We need the piece that holds the two rear sockets of a bench balance and closes the housing's openings behind them.

Measure x from the centre line and heights from the tops of two plastic posts at x = ±63, which take 2.9 mm tapping screws. The piece lies against plastic walls 17 mm behind the posts' centres. The openings in these walls are centred at x = ±69, height 24: 19 x 18 mm high on the left, 20 x 36 mm high on the right. Forked ribs at x = ±56 take its top edge between heights 40 and 44.8, in slots about 1.9 mm wide.

On the left goes a DC socket with an M8 bush. On the right, upright, goes a nine-pin socket with an 8 x 16.4 mm shell and M3 screws 25 mm apart.

Plugging in pushes forward with up to 15 N. The cell's cover, 101 mm wide, comes within 4 mm of the walls at mid-width. Dry indoor air; 3,000 a year.

One plate can carry both sockets and close both openings, so I make it a single strip 160 mm long. It is laser cut from 1.5 mm galvanised steel and bent once, at an inner radius of 1.5 mm. That thickness enters the forked ribs with a little play.

A foot along the whole length would run into the cell's cover. I cut away the middle 110 mm, which leaves two feet 25 mm wide, joined by the upper 32 mm of the upright.

The plug's push is the only real load. Even without help from the ribs, 15 N at 23 mm above the foot gives 350 N mm. At the foot's 3.4 mm screw hole, 21.6 mm of width is left, so the stress is about 43 MPa.

The sockets get an 8.2 mm round hole and an 11 x 18.8 mm cutout between two 3.2 mm holes. The lowest of these stays nearly 7 mm clear of the bend, so bending does not pull it out of shape.

CAD program (build123d, mm):

```python
"""Socket plate. The tops of the screw posts are at z = 27 and their centres at y = 135; y runs to the rear."""

from math import radians, tan
from build123d import *

DRAFT = 1


def pairs(*points):
    return [(side * x, *rest) for x, *rest in points for side in (-1, 1)]


SOCKET_X, SOCKET_Z, SOCKET_Y, SOCKET_T, SOCKET_FOOT_Z, SOCKET_TOP = 69, 51, 152, 1.5, 27, 71
SOCKET_HALF = 80
SOCKET_SCREWS, SOCKET_GAP, DSUB_PITCH, DSUB_CUT = pairs((63, 135)), 55, 25, (11, 18.8)


def peg(at, d, z0, z1, angle=DRAFT):
    """A round boss or core pin that narrows from z0 to z1; a negative angle widens it."""
    h, plane = abs(z1 - z0), Plane((*at, z0), z_dir=(0, 0, z1 - z0))
    return Solid.make_cone(d / 2, d / 2 - h * tan(radians(angle)), h, plane) if angle else Solid.make_cylinder(d / 2, h, plane)


def folded(thickness, length, *corners, radius=None):
    """Sheet along Y, bent at an inner radius of one thickness unless given; the corners (x, z) are on its middle line."""
    with BuildPart() as sheet:
        with BuildSketch(Plane.XZ):
            with BuildLine() as line:
                FilletPolyline(*corners, radius=(radius or thickness) + thickness / 2)
            trace(line.edges(), line_width=thickness)
        extrude(amount=length / 2, both=True)
    return sheet.part.clean()


half, mid = SOCKET_HALF, SOCKET_T / 2
with BuildPart() as plate:
    add(Rot(0, 0, 90) * folded(SOCKET_T, 2 * half, (SOCKET_SCREWS[0][1] - 5, SOCKET_FOOT_Z + mid), (SOCKET_Y - mid, SOCKET_FOOT_Z + mid), (SOCKET_Y - mid, SOCKET_TOP)))
    with BuildSketch(Plane.XZ.offset(-SOCKET_Y)):
        with Locations((0, SOCKET_FOOT_Z)):
            RectangleRounded(2 * SOCKET_GAP, 24, 2)
    extrude(amount=25, mode=Mode.SUBTRACT)
    with BuildSketch(Plane.XZ.offset(-SOCKET_Y)):
        with Locations((-SOCKET_X, SOCKET_Z)):
            Circle(4.1)  # DC socket 5.5 x 2.1, bush M8
        with Locations((SOCKET_X, SOCKET_Z)):
            RectangleRounded(*DSUB_CUT, 2)  # D-sub, nine pins
            with GridLocations(0, DSUB_PITCH, 1, 2):
                Circle(1.6)
    extrude(amount=SOCKET_T, mode=Mode.SUBTRACT)
    add([peg(at, 3.4, SOCKET_FOOT_Z, SOCKET_FOOT_Z + SOCKET_T, 0) for at in SOCKET_SCREWS], mode=Mode.SUBTRACT)

result = plate.part
```
